This part connects a line insulator's glass-fibre rod to a clevis. Measure everything from the part's open end, along the rod's axis.

- Rod: 15.3 mm diameter with 1 mm end chamfers, reaching 72 mm in. It must bottom there. It takes about 200 MPa of side pressure but no holes, threads or notches. Friction on bare metal is about 0.2.
- Clevis: 16 mm pin, square to the axis, centred at 100 mm. The gap is 17 to 19 mm, with 20 mm of room beyond the pin's centre and 36 mm of width. The eye must finish at 17 to 18 mm.
- Rubber is bonded over the first 45 mm and leaves room for 26 mm diameter. The electric field peaks at the open end.

The breaking load is 70 kN in tension, with a 35 kN proof pull on every unit. It stays outdoors for 30 years. Quantity: 100,000 a year.

With no cuts allowed in the rod, friction has to hold it. I squeeze a steel barrel onto it over 60 mm: 70,000 / (π × 15.3 × 60) = 24 MPa, or 121 MPa of pressure at friction 0.2.

C45 is forged for a ductile barrel and a strong eye, then galvanised outside. The dies part through the tongue's mid-plane, and the tip has 5° of draft.

The bore is drilled 15.5 mm and crimped to 0.2 mm under the rod. The bite eases to 0.15 mm toward the mouth, and the first 5 mm stay open so no edge notches the rod. The drill's cone stops the rod.

The barrel is 25 mm across, with its mouth edge rounded to 1.5 mm to ease the field.

The 15.5 mm tongue clears the gap with zinc on. The 17.5 mm eye leaves 202 mm² beside it, so 346 MPa at 70 kN against about 620 MPa strength.

The model, in CadQuery:

```python
"""Eye fitting. Forged steel end fitting, as crimped on the rod or as machined."""

import cadquery as cq
import math

BORE_D = 15.5  # the fittings' bores, a stock drill
ROD_PLAY = 0.2  # the ground rod slips in until it is crimped
ROD_D = BORE_D - ROD_PLAY
ROD_L = 344
ROD_CHAMFER = 1
EYE_SPAN = 400
EYE_D = 17.5  # stock drill that leaves 17 to 18 once galvanised
EYE_CHAMFER = 0.5
EYE_TO_TIP = 18
TONGUE_T = 15.5  # enters the gap with its zinc and forging tolerance
TONGUE_W = 32
TONGUE_L = 40.5
TIP_W = 27
TIP_L = 15
RAMP_ANGLE = 24
SHOULDER_L = 31
NECK_L = 15
NECK_R = 30
FORGE_DRAFT = 5
EDGE_R = 2.5
BLEND_R = 4
BARREL_D = 25
DRILL_POINT = 140
ROD_GRIP = 72  # rod's length in the barrel, whose mouth lies under the rubber
MOUTH_FLARE = 0.5  # leads the rod in and takes a wedge of rubber
FLARE_L = 2
MOUTH_R = 1.5  # eases the electric field at the barrel's edge
DIES = 8
CRIMP_START = 5  # the mouth stays open and cannot notch the rod
CRIMP_END = 65
CRIMP_DEPTH = 0.35
CRIMP_BITE = 0.2  # the crimped bore is this much under the rod
ENTRY_BITE = 0.15  # lighter where the rod carries the whole pull
ENTRY_L = 15
CRIMP_GROWTH = 2.5  # the barrel lengthens under the dies
RIDGE_W = 0.8  # at the crest
RIDGE_SLOPE = 50
MOUTH_X = ROD_L / 2 - ROD_GRIP
EYE_X = EYE_SPAN / 2 - MOUTH_X
FITTING_L = EYE_X + EYE_TO_TIP
POINT_SLOPE = math.tan(math.radians(90 - DRILL_POINT / 2))
BORE_TIP = ROD_GRIP + (ROD_D / 2 - ROD_CHAMFER) * POINT_SLOPE  # the rod bottoms in the drill's cone


def fitting_body():
    """Solid barrel, neck and tongue along X, from the mouth at the origin; the dies part on XY."""
    mouth, shoulder = (0, BARREL_D / 2), FITTING_L - SHOULDER_L
    cheek, tip = (FITTING_L - TIP_L, TONGUE_W / 2), (FITTING_L + EDGE_R, TIP_W / 2)
    # Tangent points of the neck's two arcs
    bend = math.atan2((TONGUE_W - BARREL_D) / 2, NECK_L)
    trim = NECK_R * math.tan(bend / 2)
    dx, dy = trim * math.cos(bend), trim * math.sin(bend)
    body = (
        cq.Workplane("XY")
        .moveTo(*mouth)
        .lineTo(shoulder - NECK_L - trim, BARREL_D / 2)
        .tangentArcPoint((shoulder - NECK_L + dx, BARREL_D / 2 + dy), relative=False)
        .lineTo(shoulder - dx, TONGUE_W / 2 - dy)
        .tangentArcPoint((shoulder + trim, TONGUE_W / 2), relative=False)
        .lineTo(*cheek)
        .tangentArcPoint(tip, relative=False)
        .lineTo(tip[0], 0)
        .lineTo(0, 0)
        .close()
        .revolve(360, (0, 0, 0), (1, 0, 0))
    )
    # Flats, ramps and drafted tip
    root, flat, top = FITTING_L - TONGUE_L, TONGUE_T / 2, TONGUE_W / 2
    side = (
        cq.Workplane("XZ")
        .polyline([
            (0, 0),
            (FITTING_L, 0),
            (FITTING_L - flat * math.tan(math.radians(FORGE_DRAFT)), flat),
            (root, flat),
            (root - (top - flat) / math.tan(math.radians(RAMP_ANGLE)), top),
            (0, top),
        ])
        .close()
        .extrude(TONGUE_W, both=True)
        .edges("|Y")
        .edges(">>Z[1]")
        .fillet(BLEND_R)
        .mirror("XY", union=True)
    )
    # Round the outline of the flats, ramps and tip, but no edge that runs straight across or around the body
    return (
        body.intersect(side)
        .edges()
        .filter(lambda e: e.BoundingBox().xlen > 0.1 and abs(e.Center().z) > 0.1)
        .fillet(EDGE_R)
    )


crimped = True

mouth, r = 0 if crimped else CRIMP_GROWTH, BORE_D / 2
entry, tight = (ROD_D - ENTRY_BITE) / 2, (ROD_D - CRIMP_BITE) / 2
grip = [(CRIMP_END, tight), (CRIMP_START + ENTRY_L, tight), (CRIMP_START, entry)] if crimped else []

fitting = fitting_body()
if not crimped:
    fitting = fitting.cut(cq.Workplane("YZ").circle(BARREL_D).extrude(mouth))
fitting = fitting.edges("<X").fillet(MOUTH_R)

for side in (1, -1):
    flat = cq.Plane(origin=(EYE_X, 0, side * TONGUE_T / 2), xDir=(1, 0, 0), normal=(0, 0, side))
    fitting = fitting.copyWorkplane(cq.Workplane(flat)).cskHole(EYE_D, EYE_D + 2 * EYE_CHAMFER, 90)

# Blind bore with a lead-in; the crimp closes it on the rod and runs out toward mouth and floor
bore = (
    cq.Workplane("XY")
    .polyline([
        (mouth, 0),
        (BORE_TIP, 0),
        (BORE_TIP - r * POINT_SLOPE, r),
        *grip,
        (mouth + FLARE_L, r),
        (mouth, r + MOUTH_FLARE),
    ])
    .close()
    .revolve(360, (0, 0, 0), (1, 0, 0))
)
fitting = fitting.cut(bore)

if crimped:
    # The dies sink in, and their eased edges leave low ridges between them
    slope, foot = math.tan(math.radians(RIDGE_SLOPE)), BARREL_D / DIES
    dies = (
        cq.Sketch()
        .circle(BARREL_D)
        .circle(BARREL_D / 2 - CRIMP_DEPTH, mode="s")
        .parray((BARREL_D + RIDGE_W * slope) / 2, 180 / DIES, 360, DIES)
        .polygon([(0, 0), (-foot * slope, foot), (-foot * slope, -foot), (0, 0)], mode="s")
        .reset()
    )
    fitting = fitting.cut(
        cq.Workplane("YZ", origin=(CRIMP_START, 0, 0)).placeSketch(dies).extrude(CRIMP_END - CRIMP_START)
    )

result = fitting
```
